In a holding brake, springs squeeze a friction disc against a fixed plate; design that plate. Datum: the face that the disc rubs on, z = 0, with the plate's body below it.

The lining runs from 70 to 86 mm diameter and presses with 633 N. Three spacers of 7 mm diameter end at z = 0 on a 95 mm circle, at 0°, 120° and 240°; M4 button-head screws, with heads 2.2 mm high, enter from below through plate and spacers. The four screws that mount the whole brake also pass from below, with 7 mm heads on the same circle at 45° and each quarter turn. A 55 mm toothed hub turns through the middle. The magnet body above is 106 mm across, and wiring begins at z = -8.

It carries 9.9 Nm, half the brake's torque. Lining dust, 120 °C. Quantity: 10,000 a year.

The disc needs a flat face that three screws can hold. I blank the plate from mild steel, drill it, grind both faces and plate it with zinc.

Thickness is a trade between stiffness and length. At 3.8 mm, plate and screw heads take 6 mm of the 8 available. Between two posts the plate is like a beam 82 mm long and 23 mm wide that carries a third of the load, 211 N. It bends 0.014 mm with its ends held firmly and 0.07 mm with them free. The truth lies near that range, with some twist and the notches' weakening added, and should be measured on the first brakes.

The 60 mm bore gives the hub 2.5 mm all round. Three 4.3 mm holes take the screws, whose clamping holds the torque. Four open notches, 8.4 mm wide, let the mounting screws' heads through after the brake has been built, and end 0.3 mm outside the lining.

The model, in FreeCAD:

```python
"""Brake cover plate. Drawn from z = 0 up: the disc rubs on its top face, at z = COVER_T, which is the brief's z = 0."""

from math import cos, radians, sin

import FreeCAD as App
import Part
from FreeCAD import Vector

BRAKE_D = 106
BRAKE_PCD = 95
COVER_T = 3.8
COVER_BORE = 60
SPACER_BORE = 4.3
NOTCH_W = 8.4
SPACER_ANGLES = (0, 120, 240)
DIAGONALS = range(45, 360, 90)


def polar(radius, angles):
    return [Vector(radius * cos(radians(a)), radius * sin(radians(a)), 0) for a in angles]


def notch(angle, width):
    """A radial slot, round at the pitch circle and running out through the rim."""
    inner = BRAKE_PCD / 2
    outer = inner + 10
    r = width / 2
    end = Part.Arc(Vector(inner, r, 0), Vector(inner - r, 0, 0), Vector(inner, -r, 0)).toShape()
    sides = Part.makePolygon([
        Vector(inner, -r, 0),
        Vector(outer, -r, 0),
        Vector(outer, r, 0),
        Vector(inner, r, 0),
    ])
    slot = Part.Face(Part.Wire([end] + sides.Edges)).extrude(Vector(0, 0, thickness))
    return slot.rotated(Vector(0, 0, 0), Vector(0, 0, 1), angle)


thickness = COVER_T
bore = COVER_BORE
notches = [(a, NOTCH_W) for a in DIAGONALS]
holes = polar(BRAKE_PCD / 2, SPACER_ANGLES)

# turned so that the rim's seam falls in a notch
plate = Part.makeCylinder(BRAKE_D / 2, thickness).rotated(Vector(0, 0, 0), Vector(0, 0, 1), DIAGONALS[0])
plate = plate.cut(Part.makeCylinder(bore / 2, thickness))
for angle, width in notches:
    plate = plate.cut(notch(angle, width))
for place in holes:
    plate = plate.cut(Part.makeCylinder(SPACER_BORE / 2, thickness, place))

result = plate
Part.show(result)
```
